- Work table of a laser welding machine. Aluminium parts and fixtures are rolled over it by hand and then clamped.
- Datum: middle of the front edge, top face; x to the right, y to the back.
- It carries 117 ball units at x from −600 to 600 and y from 50 to 850, every 100 mm. Each has a 24 mm body reaching 10 mm down and a 36 mm flange that bears on top.
- It lies on a flat aluminium deck with M6 threads at x = ±200 and ±600, y = 100, 500 and 900.
- Two stop bars take M6 screws at (−558; 186, 693, 934) and (−470, 350, 437; 600).
- Nine more M6 clamping points are wanted about the table.
- Load: 2000 N, possibly on three balls.
- Machine posts limit the width to 1490 mm.
- 100 a year, indoors, with some weld spatter.

If only three balls carry 2000 N, each flange presses with 667 N on a ring of 565 mm², or 1.2 MPa. That is light, so the table needn't be metal. Phenolic laminate stands spatter, doesn't scratch aluminium parts, and weighs about half as much as an aluminium plate of this size.

I rout it to 1300 × 980 × 15 mm. The ball seats are 24 mm across and 11 deep: the body has 1 mm free below it, so the flange carries the load, and 4 mm of laminate closes the seat.

Twelve counterbores, 13 mm wide and 8 deep, sink washer and screw head just below the surface, where nothing rolling can catch. The stop bars' and clamps' M6 threads go straight through the 15 mm. The through holes are finished in a jig, because they must meet threads in other parts.

The model, in FreeCAD:

```python
"""Table plate."""

import FreeCAD as App
import Part
from FreeCAD import Vector

DOWN = Vector(0, 0, -1)


def grid(xs, ys, zs):
    """Every point that these coordinates make; each is a number or several."""
    xs, ys, zs = [(v,) if isinstance(v, (int, float)) else v for v in (xs, ys, zs)]
    return [Vector(x, y, z) for x in xs for y in ys for z in zs]


def row(count, pitch, about=0):
    """Evenly spaced places."""
    return tuple(about + pitch * (k - (count - 1) / 2) for k in range(count))


CLEARANCE = {3: 3.4, 4: 4.5, 5: 5.5, 6: 6.6, 8: 9}
TABLE_W, TABLE_D, TABLE_T = 1300, 980, 15
BALLS = (row(13, 100), row(9, 100, 450))
BALL_BODY = 24
BALL_SEAT = 11
TABLE_SINK = 8
WASHER_SEAT = 13
TABLE_SCREWS = (row(4, 400), row(3, 400, 500))
FIXTURE_HOLES = ((350, 300), (450, 300), (450, 400), (350, 800), (450, 700), (300, 700), (40, 700), (-125, 685), (-240, 685))
SIDE_FENCE = (815, (-558, 558), (-372, 135, 376))  # length, middle, screws
BACK_FENCE = (1010, (-35, 600), (-435, 385, 472))


def holes(shape, points, way, d, depth):
    return shape.cut([Part.makeCylinder(d / 2, depth, p, way) for p in points])


def counterbored(shape, points, way, m, depth, sink, mouth):
    shape = holes(shape, points, way, CLEARANCE[m], depth)
    return holes(shape, points, way, mouth, sink)


def fence_screws(z):
    (_, (x0, y0), along_y), (_, (x1, y1), along_x) = SIDE_FENCE, BACK_FENCE
    return grid(x0, [y0 + s for s in along_y], z) + grid([x1 + s for s in along_x], y1, z)


table = Part.makeBox(TABLE_W, TABLE_D, TABLE_T, Vector(-TABLE_W / 2, 0, -TABLE_T))
table = holes(table, grid(*BALLS, 0), DOWN, BALL_BODY, BALL_SEAT)
table = counterbored(table, grid(*TABLE_SCREWS, 0), DOWN, 6, TABLE_T, TABLE_SINK, WASHER_SEAT)
table = holes(table, fence_screws(0) + [Vector(x, y, 0) for x, y in FIXTURE_HOLES], DOWN, 6, TABLE_T)

result = table
Part.show(result)
```
